One person draws a robot's 13 kg battery out on this part and then carries both by a handle on two straps. The battery is 165 mm wide, 197 long and 170 high. From its middle (x right, y rearward, in mm), M5 studs hold the straps at (±14, ±116.3), a fuse at (-60, -191) and (-60, -119), and a socket at (-15, 137) and (43, 137). It slides on wooden rails that lie 66 to 87 mm either side of the middle, between fences 174 mm apart. A stop 251 mm ahead takes a nose up to 120 mm wide and 2 mm thick. M5 thumb screws fix the tail at (±73, 149), and a hatch closes 175 mm behind the middle. Ten a year.

Carried by the straps, the tray spans 233 mm between their studs, and the battery bends it with about 4.3 N m. Flat 2 mm sheet would sag, so both sides are bent up 20 mm; the stress is then about 10 MPa. Over the lips it is 172 mm wide, which leaves 1 mm to each fence and 1.5 mm beside the battery.

Aluminium 5052 takes these bends without cracking and keeps the load light. The outline is laser-cut with all its holes, then the lips are bent, then the tail. The tail rises 58 mm as a pull, with a 100 x 28 mm slot for the fingers, 2 mm short of the hatch. The nose tapers to 120 mm for its stop. Since the stop sets the position, the thumb screws get slots 9 mm long that take up errors in length. A 110 x 140 mm window under the battery saves about 80 g.

The part in OpenSCAD (millimetres):

```openscad
// Battery tray.

$fn = 96;
eps = 0.01;

SIDES = [-1, 1];  // left, right

CLEAR_M5 = 5.5;
BATTERY = [165, 197, 170];
POLE_PLUS = [-60, -75];
SHEET_T = 2;
SHEET_R = 2;
TRAY_LIP = 20;
TRAY_PLAY = 1.5;
TRAY_W = BATTERY[0] + 2 * (TRAY_PLAY + SHEET_T);
TRAY_FLAT = TRAY_W / 2 - SHEET_R - SHEET_T;
TRAY_NOSE = -251;
TRAY_NOSE_W = 120;
TRAY_LIPS = [-215, 127];
TRAY_TAIL = 173;
TRAY_WINDOW = [110, 140];
// the tail is bent up as a pull
GRIP_H = 58;
GRIP_SLOT = [100, 28];
GRIP_SLOT_Z = 32;
GRIP_R = 8;
WING_SCREWS = [for (s = SIDES) [s * 73, 149]];
WING_SLOT_L = 9;
PAD_T = 2.8;
STRAP_STUDS = [for (s = SIDES) [s * 14, 15]];
STRAP_Y = BATTERY[1] / 2 + PAD_T;
FUSE_AT = [POLE_PLUS[0], -155];
FUSE_FEET = [for (s = SIDES) [0, s * 36]];
OUTLET_AT = [STRAP_STUDS[1][0], 137];  // its leads rise on either side of a strap's stud
OUTLET_FEET = [for (s = SIDES) [s * 29, 0]];
STUD_D = 5;
TRAY_STUDS = [
    for (s = SIDES, p = STRAP_STUDS) s * (p + [0, STRAP_Y]),
    for (p = FUSE_FEET) FUSE_AT + p,
    for (p = OUTLET_FEET) OUTLET_AT + p
];

front = TRAY_LIPS[0];
rear = TRAY_LIPS[1];

module rounded(r) {
    offset(r = r) offset(delta = -r) children();
}

// Slot along x, by its overall length and width.
module slot(l, w) {
    hull()
        for (s = SIDES)
            translate([s * (l - w) / 2, 0]) circle(d = w);
}

// Sheet bent up at both sides, by its outer width and height.
module bent_section(w, h) {
    intersection() {
        translate([-w / 2, 0]) square([w, h]);
        difference() {
            rounded(SHEET_R + SHEET_T)
                translate([-w / 2, 0]) square([w, 2 * h]);
            rounded(SHEET_R)
                translate([-w / 2 + SHEET_T, SHEET_T]) square([w - 2 * SHEET_T, 2 * h]);
        }
    }
}

// The tray's flat floor, drawn out as far as y = tail.
module tray_floor(tail) {
    shoulder = front - 2 * SHEET_T;
    lean = atan2(shoulder - TRAY_NOSE, TRAY_FLAT - TRAY_NOSE_W / 2);
    hull() {
        for (s = SIDES)
            translate([s * (TRAY_NOSE_W / 2 - GRIP_R * tan(lean / 2)), TRAY_NOSE + GRIP_R])
                circle(GRIP_R);
        translate([-TRAY_FLAT, shoulder]) square([2 * TRAY_FLAT, tail - shoulder]);
    }
}

module tray_openings() {
    rounded(GRIP_R) square(TRAY_WINDOW, center = true);
    for (p = TRAY_STUDS)
        translate(p) circle(d = STUD_D);
    for (p = WING_SCREWS)
        translate(p) rotate(90) slot(WING_SLOT_L, CLEAR_M5);
}

// The pull seen from behind, with its upper corners rounded.
module grip_outline() {
    hull() {
        translate([-TRAY_FLAT, -eps]) square([2 * TRAY_FLAT, GRIP_H - GRIP_R + eps]);
        for (s = SIDES)
            translate([s * (TRAY_FLAT - GRIP_R), GRIP_H - GRIP_R]) circle(GRIP_R);
    }
}

module tail() {
    intersection() {
        rotate([90, 0, 90])
            linear_extrude(2 * (TRAY_FLAT + eps), center = true)
                intersection() {
                    bent_section(2 * TRAY_TAIL, GRIP_H);
                    translate([rear - eps, -eps]) square([TRAY_TAIL, GRIP_H + 2 * eps]);
                }
        translate([0, TRAY_TAIL + eps, 0])
            rotate([90, 0, 0])
                linear_extrude(TRAY_TAIL - rear + 1) grip_outline();
    }
}

difference() {
    union() {
        linear_extrude(SHEET_T) tray_floor(rear);
        translate([0, rear, 0])
            rotate([90, 0, 0])
                linear_extrude(rear - front) bent_section(TRAY_W, TRAY_LIP);
        tail();
    }
    translate([0, TRAY_TAIL + eps, GRIP_SLOT_Z])
        rotate([90, 0, 0])
            linear_extrude(SHEET_T + 2 * eps) slot(GRIP_SLOT[0], GRIP_SLOT[1]);
    translate([0, 0, -eps])
        linear_extrude(SHEET_T + 2 * eps) tray_openings();
}
```
